In front of a press brake two arms hold the sheet, and each hangs on a foot that can be moved along a horizontal rail and fixed by hand tools. The rail's flat face is 90 mm high, with a T-slot for M12 nuts, 14 mm wide, along its middle; the arm is an upright web, 15.88 mm thick and 90 mm high where it meets the foot's front, level with the rail. One arm may have to take a whole 120 kg sheet, as far as 475 mm in front of the foot, and we need 600 feet a year.

The sheet tries to tip the arm off the rail. 1.2 kN at 491 mm from the rail's face is 589 N m. The foot pivots on the rail's lower edge, 45 mm under the slot, so its screws must pull with 13 kN together. Two M12 share that, 6.5 kN each.

I cut the foot by laser from S235 plate, 15.88 mm thick, since it is welded to the web. It is 120 x 110 mm with 8 mm corners, so it covers the rail's full height and uses all of that lever. Across the two holes 93 mm of plate remain, with a modulus of 93 x 15.88² / 6 = 3909 mm3. Without help from the web, the stress is 151 N/mm2.

The 13.5 mm holes lie 38 mm to either side of the middle. Between an 18 mm screw head and the web 21 mm stay free for the weld and a key.

The part in build123d (millimetres):

```python
"""Support foot."""

from functools import cache
from build123d import *

X, Y, Z = Vector(1, 0, 0), Vector(0, 1, 0), Vector(0, 0, 1)
SIDES = (-1, 1)
SUPPORT_FOOT_T = 15.88


def at(point, z=Z, x=None):
    """A place whose own z, and x if given, point these ways."""
    z = Vector(z)
    return Location(Plane(origin=point, x_dir=(X if abs(z.X) < 0.9 else Y) if x is None else x, z_dir=z))


def outline(points):
    """A face from corners (u, v) or (u, v, radius)."""
    with BuildSketch() as sketch:
        Polygon(*[p[:2] for p in points], align=None)
        for u, v, radius in (p for p in points if len(p) > 2):
            fillet(sketch.vertices().sort_by_distance((u, v, 0))[0], radius)
    return sketch.face()


def rectangle(us, vs, radius=0):
    return outline([(u, v, radius) if radius else (u, v) for u, v in ((us[0], vs[0]), (us[1], vs[0]), (us[1], vs[1]), (us[0], vs[1]))])


def along_y(face, y0, y1, mode=Mode.ADD):
    """Extrudes a face drawn in (x, z)."""
    extrude(Plane.XZ.offset(-y0) * face, y1 - y0, dir=Y, mode=mode)


def span(size):
    return -size / 2, size / 2


def boss(points, way, d, length, mode=Mode.ADD):
    with Locations(*[at(p, way) for p in points]):
        Cylinder(d / 2, length, align=(Align.CENTER, Align.CENTER, Align.MIN), mode=mode)


def drill(points, way, d, depth):
    boss(points, way, d, depth, Mode.SUBTRACT)


@cache
def make_support_foot():
    with BuildPart() as foot:
        along_y(rectangle(span(120), span(110), 8), 0, SUPPORT_FOOT_T)
        drill([(s * 38, 0, 0) for s in SIDES], Y, 13.5, SUPPORT_FOOT_T)
    return foot.part


result = make_support_foot()
```
